This plate ties a belt tensioner's shaft, spring and arm to a dusty engine under a 12.5 kN bolt, 300,000 a year; depths start at the engine's face, angles run counter-clockwise seen from it. It enters a recess 6 mm wide and deep, 37 to 44 mm out at 21.3°, and takes a 20 mm shaft's D spigot (radius 7.6 mm, centre 1.7 mm out at 242°, flat 5.8 mm beyond), a 2.7 mm peg at 13.3 mm and -67°, and the 105 N end of a 35.6 mm coil: 2.6 mm wire pointing outward, 3.1 mm deep, 3.9 mm clockwise of the 229.1° ray. The arm, 7.2 mm deep, needs a 12 mm stop at 81.8°, 26 to 30 mm out and 10 mm deep, a mark for its 42 mm pointer at 41.2°, and a hole at 33 mm and 33.7° for a 3.5 mm pin.

One stamping in 1.8 mm DC01 steel can do all these jobs, and zinc plating protects it. The middle is drawn into a dome 4.7 mm high. Its flat top seats on the engine and the top of the coil fits inside. The flange around it then lies only 0.7 mm from the arm, so the stop is a short lug bent down from the edge.

The locating tab is lanced from an extension and bent up. It is 5.8 mm wide, which leaves 0.1 mm on each side in the recess, and it enters by 5.3 mm. The same extension carries a V notch as the mark and a 4.2 mm hole for the pin.

A slot through rim and dome wall catches the spring's end on one flank. The D hole is countersunk 1.2 mm deep, so that the spigot can be staked without standing proud. The shaft's shoulder presses on about 125 mm² around it, or 100 MPa.

The model, in FreeCAD:

```python
"""Base plate, engine side up. The shaft's axis is the z axis, and the engine's face lies at z = 31.2."""

from math import acos, asin, cos, degrees, radians, sin, sqrt, tan

import FreeCAD as App
import Part
from FreeCAD import Vector

flange_top, dome_top, tab_top = 26.5, 31.2, 36.5
eccentric_a = 242
spigot_r = 7.6
spigot_flat = 5.8
spigot_off = 1.7
sheet = 1.8
dome_flat_r, dome_round, dome_foot, dome_slope = 17.8, 3.6, 1.2, 72
rim_r, waist_r, flat_r, flat_a, cut_r, cut_a = 27.8, 26, 22, -59, 24.4, (113, 161)
lug_a, lug_w, lug_root, lug_z, lug_corner, lug_blend = 81.8, 12, 26, 21, 0.5, (17, 19)  # stop lug
scale_r, scale_a, notch_a, notch_half, notch_r = 45.1, (12.2, 49.2), 41.2, 2.6, 42.9  # the pointer is set to the notch
pin_r, pin_a, pin_d = 33, 33.7, 4.2  # a 3.5 mm pin holds the arm back while the belt is fitted
key_r, key_a, key_d, countersink = 13.3, -67, 3, 1.2  # the hole in the dome takes the friction ring's peg
tab_a, tab_r, tab_w, window_w, tab_bend, tab_k, tab_corner = 21.3, 39.5, 5.8, 6.2, 1, 0.38, 1.2
slot_a, slot_side, slot_end_r = 212, (3, 2.3), 16.2
flange_z, dome_z = flange_top - sheet, dome_top - sheet
tab_root = tab_r + sheet + tab_bend
tab_arc = radians(90) * (tab_bend + tab_k * sheet)
tab_flat = tab_top - flange_top - tab_bend + tab_arc
upper_flank_a = 227
flank_side = 1.65
origin, up = Vector(0, 0, 0), Vector(0, 0, 1)


def polar(r, a, side=0):
    """The point r along the ray at a degrees, and side to the left of it."""
    c, s = cos(radians(a)), sin(radians(a))
    return Vector(r * c - side * s, r * s + side * c, 0)


spigot_at = polar(spigot_off, eccentric_a)


def outline(corners):
    """A prism from corners (point, radius); two that lie equally far from the pivot are joined by an arc unless marked."""
    edges = []
    for (p, _, *straight), (q, *_) in zip(corners, corners[1:] + corners[:1]):
        if abs(p.Length - q.Length) < 1e-6 and not straight:
            edges.append(Part.Arc(p, (p + q).normalize() * p.Length, q).toShape())
        else:
            edges.append(Part.LineSegment(p, q).toShape())
    prism = Part.Face(Part.Wire(edges)).extrude(up * tab_top)
    for p, radius, *_ in corners:
        if radius:
            middle = p + up * (tab_top / 2)
            corner = min(prism.Edges, key=lambda e: (e.CenterOfMass - middle).Length)
            prism = prism.makeFillet(radius, [corner])
    return prism


def rounded(corners):
    """A face from corners (point, radius) joined by straight lines."""
    bends = []
    for (o, _), (p, radius), (q, _) in zip(corners[-1:] + corners[:-1], corners, corners[1:] + corners[:1]):
        back, ahead = (o - p).normalize(), (q - p).normalize()
        half = back.getAngle(ahead) / 2
        reach = radius / tan(half)
        middle = p + (back + ahead).normalize() * (radius / sin(half) - radius)
        bends.append((radius, p + back * reach, middle, p + ahead * reach))
    edges = []
    for (radius, start, middle, end), (_, following, *_) in zip(bends, bends[1:] + bends[:1]):
        if radius:
            edges.append(Part.Arc(start, middle, end).toShape())
        edges.append(Part.LineSegment(end, following).toShape())
    return Part.Face(Part.Wire(edges))


def spigot_face(z=0, grow=0):
    """The D that keys the plate to the shaft."""
    r, x = spigot_r + grow, spigot_flat + grow
    y = sqrt(r**2 - x**2)
    centre = spigot_at + up * z
    a, b, c = (centre + polar(*p) for p in ((x, eccentric_a, y), (-r, eccentric_a), (x, eccentric_a, -y)))
    return Part.Wire([Part.Arc(a, b, c).toShape(), Part.LineSegment(c, a).toShape()])


def flare(height):
    """The 45 degree countersink of the plate, which the staked spigot fills."""
    z = dome_top - countersink
    return Part.makeLoft([spigot_face(z + height, height), spigot_face(z)], True)


def dome(reach):
    """The drawn sheet before it is trimmed."""
    run = (dome_top - flange_top) / tan(radians(dome_slope))
    knee = dome_flat_r + dome_round * tan(radians(dome_slope / 2))
    under = knee - sheet * tan(radians(dome_slope / 2))
    section = rounded([
        (Vector(0, 0, dome_top), 0),
        (Vector(knee, 0, dome_top), dome_round),
        (Vector(knee + run, 0, flange_top), dome_foot),
        (Vector(reach, 0, flange_top), 0),
        (Vector(reach, 0, flange_z), 0),
        (Vector(under + run, 0, flange_z), dome_foot + sheet),
        (Vector(under, 0, dome_z), dome_round - sheet),
        (Vector(0, 0, dome_z), 0),
    ])
    # the seam lies in the spring slot
    return section.revolve(origin, up, 360).rotated(origin, up, slot_a)


def plate_outline():
    """Counter-clockwise from the spring slot: lobe, flat, extension with its notch, stop lug, lobes, slot."""
    slot_left = slot_a - degrees(asin(slot_side[0] / rim_r))
    slot_right = upper_flank_a - degrees(asin(flank_side / rim_r))
    return outline([
        (polar(rim_r, slot_right), 1.5), (polar(rim_r, flat_a - degrees(acos(flat_r / rim_r))), 8),
        (polar(waist_r, flat_a + degrees(acos(flat_r / waist_r))), 10), (polar(waist_r, scale_a[0]), 4),
        (polar(scale_r, scale_a[0]), 1.5), (polar(scale_r, notch_a - notch_half), 1), (polar(notch_r, notch_a), 0.5),
        (polar(scale_r, notch_a + notch_half), 1), (polar(scale_r, scale_a[1]), 2.5), (polar(waist_r, scale_a[1]), 5),
        (polar(waist_r, lug_a - lug_blend[0]), 2), (polar(lug_root, lug_a, -lug_w / 2), 0, "straight"),
        (polar(lug_root, lug_a, lug_w / 2), 0), (polar(rim_r, lug_a + lug_blend[1]), 8),
        (polar(rim_r, cut_a[0]), 8), (polar(cut_r, cut_a[0] + degrees(acos(cut_r / rim_r))), 0),
        (polar(cut_r, cut_a[1]), 1.2), (polar(rim_r, cut_a[1]), 1.2), (polar(rim_r, slot_left), 0.9),
        (polar(slot_end_r, slot_a, -slot_side[1]), 2.4), (polar(slot_end_r, upper_flank_a, -flank_side), 2.4)])


def bent_tab(angle, width, root, way, z, rise, corner):
    """A tab that leaves the flange at root, outward (way 1) or inward (-1), and is bent up (rise 1) or down (-1) to z."""
    inner, outer = root + way * tab_bend, root + way * (tab_bend + sheet)
    near, far = (flange_top, flange_z)[::rise]
    y = -width / 2
    side = rounded([
        (Vector(outer, y, far), tab_bend + sheet),
        (Vector(root - way / 2, y, far), 0),
        (Vector(root - way / 2, y, near), 0),
        (Vector(inner, y, near), tab_bend),
        (Vector(inner, y, z), 0),
        (Vector(outer, y, z), 0),
    ])
    tab = side.extrude(Vector(0, width, 0))
    ends = [e for e in tab.Edges
            if abs(e.CenterOfMass.z - z) < 1e-6 and abs(abs(e.CenterOfMass.y) - width / 2) < 1e-6]
    return tab.makeFillet(corner, ends).rotated(origin, up, angle)


def window():
    """The opening that the tab leaves, with the round corners of the tab's end."""
    opening = rounded([
        (Vector(tab_root - tab_flat, -window_w / 2, 0), tab_corner),
        (Vector(tab_root, -window_w / 2, 0), 0),
        (Vector(tab_root, window_w / 2, 0), 0),
        (Vector(tab_root - tab_flat, window_w / 2, 0), tab_corner),
    ])
    return opening.extrude(up * tab_top).rotated(origin, up, tab_a)


plate = dome(scale_r + 1).common(plate_outline())
plate = plate.cut(Part.Face(spigot_face()).extrude(up * tab_top))
plate = plate.cut(Part.makeCylinder(pin_d / 2, tab_top, polar(pin_r, pin_a)))
plate = plate.cut(Part.makeCylinder(key_d / 2, tab_top, polar(key_r, key_a)))
plate = plate.cut(window())
plate = plate.cut(flare(countersink))
plate = plate.fuse(bent_tab(tab_a, tab_w, tab_root, -1, tab_top, 1, tab_corner))  # lanced out of the window; it locates in the engine
plate = plate.fuse(bent_tab(lug_a, lug_w, lug_root, 1, lug_z, -1, lug_corner))  # stop lug

result = plate.removeSplitter()
Part.show(result)
```
